Three gears in a row carry a small motor's turning to a lead screw beside it, at equal speed, inside the closed spray actuator of a fire monitor. Their axes stand 22 mm apart in a slot 25.4 mm wide and 17.5 mm deep from floor to lid; the outer two sit on driven 8 mm shafts with a flat 3 mm from the axis, from 3.5 mm above the floor upward, and the middle one turns freely on a fixed 8 mm steel pin. A wire guard leaves only a 17.2 mm wide opening from 9.2 mm above the floor, the motor gives 0.5 N m at 240 rpm, and 900 gears are wanted a year, preferably of one kind.

Equal speed at 22 mm centres means equal pitch diameters of 22 mm: module 1 with 22 teeth, which is enough teeth to avoid undercut. Over the tips it measures 24 mm and clears the slot by 0.7 mm.

The tooth force is 0.5 / 0.011 = 45 N on an 8 mm face, light work for brass. C360 also turns easily and runs on the steel pin without a bush. The blank is turned and reamed in one chucking, so the 8.03 mm bore is true to the hobbed teeth, which are each cut 0.12 mm thin for backlash.

Above the teeth a 16 mm hub passes the guard's opening with 0.6 mm all round. An M4 thread at 12.5 mm takes a set screw onto the shaft's flat. The middle gear is the same piece with that thread left empty. At 16.5 mm overall it has 1 mm of end play under the lid.

The model, in FreeCAD:

```python
"""Gear. z = 0 is its toothed end, which stands 0.5 mm above the slot's floor; the hub points up to the lid."""

import math
import FreeCAD as App
import Part
from FreeCAD import Vector

GEAR_MODULE = 1
GEAR_TEETH = 22
GEAR_FACE = 8
GEAR_HUB_D = 16
GEAR_L = 16.5
GEAR_SHAFT = 8
GEAR_BACKLASH = 0.12
GEAR_SCREW_Z = 12.5


def polar(r, angle):
    return Vector(r * math.cos(math.radians(angle)), r * math.sin(math.radians(angle)), 0)


def involute_flank(module, teeth, backlash, tip, helix=0, shift=0):
    """A flank of 20 degrees from the root up: radii, and half the tooth's angle at each."""
    r = module * teeth / 2 / math.cos(math.radians(helix))
    pressure = math.atan(math.tan(math.radians(20)) / math.cos(math.radians(helix)))
    base, root = r * math.cos(pressure), r - 1.25 * module + shift
    involute = lambda a: math.tan(a) - a
    half = math.pi / 2 / teeth + (shift * math.tan(pressure) - backlash / 2) / r + involute(pressure)
    return [(q, math.degrees(half - involute(math.acos(min(base / q, 1))))) for q in [root + (tip - root) * k / 5 for k in range(6)]]


def spline(points):
    curve = Part.BSplineCurve()
    curve.interpolate(points)
    return curve.toShape()


def tooth_outline(module, teeth, backlash):
    """Spur teeth, one of them on +x."""
    flank = involute_flank(module, teeth, backlash, module * (teeth / 2 + 1))
    (root, foot), (tip, crest) = flank[0], flank[-1]
    edges = []
    for k in range(teeth):
        a, pitch = 360 * k / teeth, 360 / teeth
        edges += [
            spline([polar(q, a - half) for q, half in flank]),
            Part.Arc(polar(tip, a - crest), polar(tip, a), polar(tip, a + crest)).toShape(),
            spline([polar(q, a + half) for q, half in flank[::-1]]),
            Part.Arc(polar(root, a + foot), polar(root, a + pitch / 2), polar(root, a + pitch - foot)).toShape(),
        ]
    return Part.Face(Part.Wire(edges))


GEAR_BORE = GEAR_SHAFT + 0.03

gear = tooth_outline(GEAR_MODULE, GEAR_TEETH, GEAR_BACKLASH).extrude(Vector(0, 0, GEAR_FACE))
hub = Part.makeCylinder(GEAR_HUB_D / 2, GEAR_L - GEAR_FACE, Vector(0, 0, GEAR_FACE))
hub = hub.makeChamfer(0.4, [e for e in hub.Edges if e.CenterOfMass.z > GEAR_L - 0.01])
gear = gear.fuse(hub).removeSplitter()
gear = gear.cut(Part.makeCylinder(GEAR_BORE / 2, GEAR_L))
gear = gear.cut(Part.makeCylinder(4 / 2, GEAR_HUB_D / 2, Vector(0, 0, GEAR_SCREW_Z), Vector(1, 0, 0)))

result = gear
Part.show(result)
```
